We need a cushion for each end of a small air slide, 3,000 a year. The flat end of an 8 mm hexagon head hits it at up to 500 mm/s, bringing 0.28 J with 124 N of thrust still behind it. It must stop the head within 1 mm, since metal can meet metal after that.

It lives in a round pocket, 6.6 mm across and 4.5 deep. Take the pocket's floor as datum: the struck face is to stand 6 mm above it. A 3 mm hole runs on from the floor for 5 mm, where it meets the pocket of a second pad, fitted from the other side. The pad must stay in without glue. Indoors, 5 to 40 °C, with traces of lithium grease.

A blow of 0.28 J within 1 mm calls for a stiff elastomer. I choose injection-moulded TPU of about 180 N/mm² modulus, an estimate to be tested.

At 6 mm across and 6 long its rate is 180 × 28.3 / 6 = 848 N/mm. The blow is then 124 + √(124² + 2 × 848 × 284) = 829 N, and the squeeze 0.98 mm. That is very close to the limit, so the first mouldings must be tested warm. Squeezed by 16% the pad swells to 6 / √0.84 = 6.55 mm on average, for which the 6.6 mm pocket just has room. Friction holds its ends, so its middle would belly to about 6.8 mm and touches the wall; that only stiffens the end of the squeeze.

A plain 3.3 mm stem presses into the 3 mm hole and holds the pad. It is 2 mm long when free, but squeezed to 3 mm across it grows to about 2.3, so two stems take about 4.7 mm of the 5 in the shared hole. At 2.2 long each would grow to about 2.6, and the two, needing about 5.2 mm, would meet and push against each other. A 30 degree ramp starts it. With no barb there is no undercut, and the body has half a degree of draft. The mould parts and is gated at the foot, where the pocket hides the marks.

The model, in FreeCAD:

```python
"""Stop pad. From its foot, which stands on the pocket's floor; the plain stem is pressed into the block."""

import math
import FreeCAD as App
import Part
from FreeCAD import Vector

LEAD = 0.3  # lead-in chamfer
PAD_D, PAD_T = 6, 1.5  # urethane, struck by the stop screws' heads; it stands this far out of the block
PAD_POCKET = 4.5
PAD_L = PAD_T + PAD_POCKET
PAD_STEM_D = 3.3
PAD_STEM_L = 2  # free; it grows to about 2.3 in the hole, and two stems share 5
RAMP_ANGLE = 30  # of the ramp on the stem, from its axis
RAMP = math.tan(math.radians(RAMP_ANGLE))


def half_section(*points):
    """The (radius, z) outline of a round piece."""
    outline = [Vector(r, 0, z) for r, z in points]
    return Part.Face(Part.makePolygon(outline + outline[:1]))


stem, draft = PAD_STEM_D / 2, math.tan(math.radians(0.5))
pad = half_section((0, PAD_L), (PAD_D / 2 - PAD_L * draft, PAD_L), (PAD_D / 2, 0), (stem, 0),
                   (stem, LEAD / RAMP - PAD_STEM_L), (stem - LEAD, -PAD_STEM_L),
                   (0, -PAD_STEM_L)).revolve(Vector(0, 0, 0), Vector(0, 0, 1), 360)
pad = pad.makeFillet(LEAD, [e for e in pad.Edges if abs(e.CenterOfMass.z - PAD_L) < 1e-4])

result = pad
Part.show(result)
```
